Part: the turning body of a water gun's powered swivel, 400 a year. Heights count from the underside of the fixed spigot's flange, on the swivel's axis.

- Two bearings, 115 mm outside and 13 wide, start at 20 and 59. A 114 mm worm wheel sits between them and goes in from above.
- The worm's axis is 67 mm from the swivel's, at height 46. Its bearings are 32 mm outside. A gear motor with a 32 mm pilot and four M4 screws, 47 mm square, closes one end; a cover with a similar pilot and four M4 screws, 24 mm across and 42 mm up, closes the other.
- A lip seal on the spigot runs against the underside, at 15.
- The cap that carries the pipe sits on top, at 76, with a 115 mm pilot. An elbow covers one screw position.
- On the swivel that slews the gun, a box with terminals and limit switches sits on a flat pad 73 mm from the axis, with two M4 screws at 32 and 60.

Water lifts the cap with 6.4 kN, and the jet adds 220 N m at that joint. It works in spray, packed with grease.

Two bearing bores at right angles must lie true to each other, so the housing is milled from one 6061-T6 block, the main seat turned and the worm's bore cut from the side.

The main bore is stepped and open upward: the wheel drops in, the bearings are pressed into a seat 0.03 mm under their size, and above a 97 mm opening, a ledge from 107 mm outward carries the lower outer ring. The 6.4 kN press it with only 4.6 MPa. The worm's bore runs 32 mm straight through, so both its bearings are in line.

Six M5 threads on a 127 mm circle hold the cap, with the seventh place left out under the elbow. Thrust and jet pull up to 2.6 kN on one screw, which reaches 8 mm into its 10 mm thread.

Each of the three pilots has an O-ring recess with a 20° lead-in, so the ring is not cut. A tapped hole takes a grease nipple, and a flat pad has two M4 threads.

CAD program (CadQuery, mm):

```python
"""Swivel housing."""

import math
import cadquery as cq

SIDES = (-1, 1)
PITCH = {3: 0.5, 4: 0.7, 5: 0.8, 6: 1, 8: 1.25, 10: 1.5, 12: 1.75, 16: 2}  # ISO coarse threads
HOUSING_FIT = 0.03


def cos(degrees):
    return math.cos(math.radians(degrees))


def sin(degrees):
    return math.sin(math.radians(degrees))


def circle_of(diameter, count, start=0):
    return [(diameter / 2 * cos(start + 360 * k / count), diameter / 2 * sin(start + 360 * k / count)) for k in range(count)]


def corners(half_x, half_y, x=0, y=0):
    return [(x + i * half_x, y + j * half_y) for i, j in ((-1, -1), (1, -1), (1, 1), (-1, 1))]


SWIVEL_BEARING, SWIVEL_BEARINGS_AT = (90, 115, 13), (20, 59)  # four-point contact, for the water's 6.4 kN of thrust and the jet's moment
HOUSING_D = 138
HOUSING_FROM = 15
HOUSING_TO = 76
HOUSING_SCREWS = circle_of(127, 7)[1:]
MODULE = 2
WHEEL_TEETH = 54
WORM_D = 26
WORM_Z = 46
WORM_Y = -(MODULE * WHEEL_TEETH + WORM_D) / 2
WORM_BOX = 62
WORM_BACK = 54
WORM_WALL = 28
NIPPLE_X = 15
WORM_BEARING = (12, 32, 10)
GEAR_MOTOR_SCREWS, WORM_COVER_SCREWS = corners(23.5, 23.5), corners(12, 21)
PILOT_SEAL = (3.2, 2.6)
LEAD_IN = 1
LEAD_ANGLE = 20
LEAD_FLARE = LEAD_IN * math.tan(math.radians(LEAD_ANGLE))
SENSOR_PAD, SENSOR_SCREWS = 73, [(0, 32), (0, 60)]


def tap_form(d, depth, pitch):
    core, floor = round(d - pitch + 0.001, 1), -depth - 2 * pitch
    tip = floor - core / 2 / math.tan(math.radians(70))
    return (
        cq.Workplane("XZ")
        .polyline([(0, 0), (d / 2, 0), (d / 2, -depth), (core / 2, -depth), (core / 2, floor), (0, tip)])
        .close()
        .revolve(360, (0, 0, 0), (0, 1, 0))
        .val()
    )


def taps(plane, points, d, depth):
    """Blind tapped holes, with their drilled run-out, going in against the plane's normal."""
    form = tap_form(d, depth, PITCH[d])
    return cq.Workplane(plane).pushPoints(points).eachpoint(lambda loc: form.moved(loc), True)


def bore(plane, d, depth):
    return cq.Workplane(plane).circle(d / 2).extrude(-depth)


HOUSING_BORES = [(97, HOUSING_FROM), (107, SWIVEL_BEARINGS_AT[0] - 1), (SWIVEL_BEARING[1] - HOUSING_FIT, SWIVEL_BEARINGS_AT[0]),
                 (SWIVEL_BEARING[1] + PILOT_SEAL[0], HOUSING_TO - PILOT_SEAL[1])]


def worm_face(s):
    return cq.Plane((WORM_BOX if s > 0 else -WORM_BACK, WORM_Y, WORM_Z), (0, 1, 0), (s, 0, 0))


TOP_FACE = cq.Plane((0, 0, HOUSING_TO), (1, 0, 0), (0, 0, 1))
NIPPLE_FACE = cq.Plane((NIPPLE_X, WORM_Y - WORM_WALL, WORM_Z), (1, 0, 0), (0, -1, 0))
SENSOR_FACE = cq.Plane((-SENSOR_PAD, 0, 0), (0, 1, 0), (-1, 0, 0))


def housing_blank():
    r, edge = HOUSING_D / 2, WORM_Y - WORM_WALL
    height, middle = HOUSING_TO - HOUSING_FROM, (HOUSING_FROM + HOUSING_TO) / 2
    base = cq.Workplane("XY", origin=(0, 0, HOUSING_FROM))
    box = (
        base.polyline([(-SENSOR_PAD, 22), (-SENSOR_PAD, -22), (-WORM_BACK, -43.2), (-WORM_BACK, edge + 7),
                       (-20, edge), (WORM_BOX, edge), (WORM_BOX, -10), (-50, 47.55)])
        .close()
        .extrude(height)
    )
    box = box.edges(cq.selectors.NearestToPointSelector((-SENSOR_PAD, 22, middle))).fillet(3)
    box = (
        box.edges("|Z")
        .edges(cq.selectors.BoxSelector((-SENSOR_PAD - 1, -44, 0), (-WORM_BACK + 1, -21, 100)))
        .fillet(10)
    )
    return (
        base.circle(r)
        .extrude(height)
        .union(box)
        .edges("|Z")
        .edges(cq.selectors.BoxSelector((WORM_BOX - 0.5, -40, 0), (WORM_BOX + 0.5, -20, 100)))
        .fillet(10.5)
    )


def ring_lead_in(plane, pilot_d):
    """Flares the mouth of the O-ring's recess round a pilot."""
    r = (pilot_d + PILOT_SEAL[0]) / 2
    return cq.Workplane(obj=cq.Solid.makeCone(r + LEAD_FLARE, r, LEAD_IN, plane.origin, plane.zDir * -1))


housing = housing_blank()
for d, z in HOUSING_BORES:
    housing = housing.cut(bore(TOP_FACE, d, HOUSING_TO - z))
housing = housing.cut(ring_lead_in(TOP_FACE, SWIVEL_BEARING[1]))
housing = housing.cut(bore(worm_face(1), WORM_BEARING[1], WORM_BOX + WORM_BACK))
for s in SIDES:
    housing = housing.cut(bore(worm_face(s), WORM_BEARING[1] + PILOT_SEAL[0], PILOT_SEAL[1]))
    housing = housing.cut(ring_lead_in(worm_face(s), WORM_BEARING[1]))
housing = (
    housing.cut(bore(NIPPLE_FACE, 6, WORM_WALL))
    .cut(taps(TOP_FACE, HOUSING_SCREWS, 5, 10))
    .cut(taps(worm_face(1), GEAR_MOTOR_SCREWS, 4, 9))
    .cut(taps(worm_face(-1), WORM_COVER_SCREWS, 4, 9))
    .cut(taps(SENSOR_FACE, [(y, -z) for y, z in SENSOR_SCREWS], 4, 8))
)

result = housing
```
